- Purpose: keep a spilled 0.2 ml sample from running through a case's deck onto circuit boards.
- Datum: middle of the flange that it lies on; z = 0 is the flange's face, 92 x 26 mm.
- Through the middle stands an aluminium block, 76 x 20 mm with 3 mm corners.
- The deck's underside lies at z = 1.4 at the seam and, with its draft, at 1.3 over the flange's long edges. Its window is 76.4 x 20.4 mm, and a seam runs along y = 0 from both ends of the window to the side walls.
- The deck comes in two halves that slide in along y, across the part, when the case is closed. Below, the window's long edges have a 0.7 mm bevel that rides up on the part; the halves' edges at the seam are square.
- Water and 70% ethanol; 15 to 30 °C.
- 1,500 a year.

A soft frame can shut both the window and the seam if it is squeezed between flange and deck. I use closed-cell EPDM foam, 2 mm thick, so the 1.4 mm gap at the seam presses it by 30%, and the 1.3 mm over the long sides by 35%.

Inside, it fits the block at 76 x 20 mm. Outside it is 89 x 26 mm: the long sides get the flange's full 3 mm, of which the deck presses about 2 mm beyond its bevel, and the ends 6.5 mm, because there the seam runs on past the window. The last few millimetres of seam toward the side walls stay uncovered.

The deck halves slide across it, so the upper face has a slip skin and the lower face an adhesive that holds the frame on the flange. The window's bevel lifts the deck over the long sides, but at the ends the square seam edges meet foam that stands 0.6 mm too high, and can roll it up. A 0.7 mm bevel on them is no cure: it would leave 2.1 mm over 2 mm of foam, an open groove that leads a spill along the seam and out past the frame's end. So these edges stay square, and whoever closes the case must hold the foam's outer edge down at both ends with a 0.1 mm steel blade while each half slides onto it, and draw the blades out through the open seam before the halves meet.

It is a flat outline with no side under 3 mm, which a steel-rule die cuts in one stroke.

CAD program (CadQuery, mm):

```python
"""Deck gasket. Closed-cell EPDM foam with a slip skin: it shuts the deck's window and seam from below."""

import cadquery as cq

BLOCK_L = 76
BLOCK_W = 20
BLOCK_R = 3
DECK_GASKET_L, DECK_GASKET_T, DECK_GASKET_R = 89, 2, 6
FLANGE_W = 26

window = (
    cq.Workplane("XY")
    .rect(BLOCK_L, BLOCK_W)
    .extrude(DECK_GASKET_T)
    .edges("|Z")
    .fillet(BLOCK_R)
)

gasket = (
    cq.Workplane("XY")
    .rect(DECK_GASKET_L, FLANGE_W)
    .extrude(DECK_GASKET_T)
    .edges("|Z")
    .fillet(DECK_GASKET_R)
    .cut(window)
)

result = gasket
```
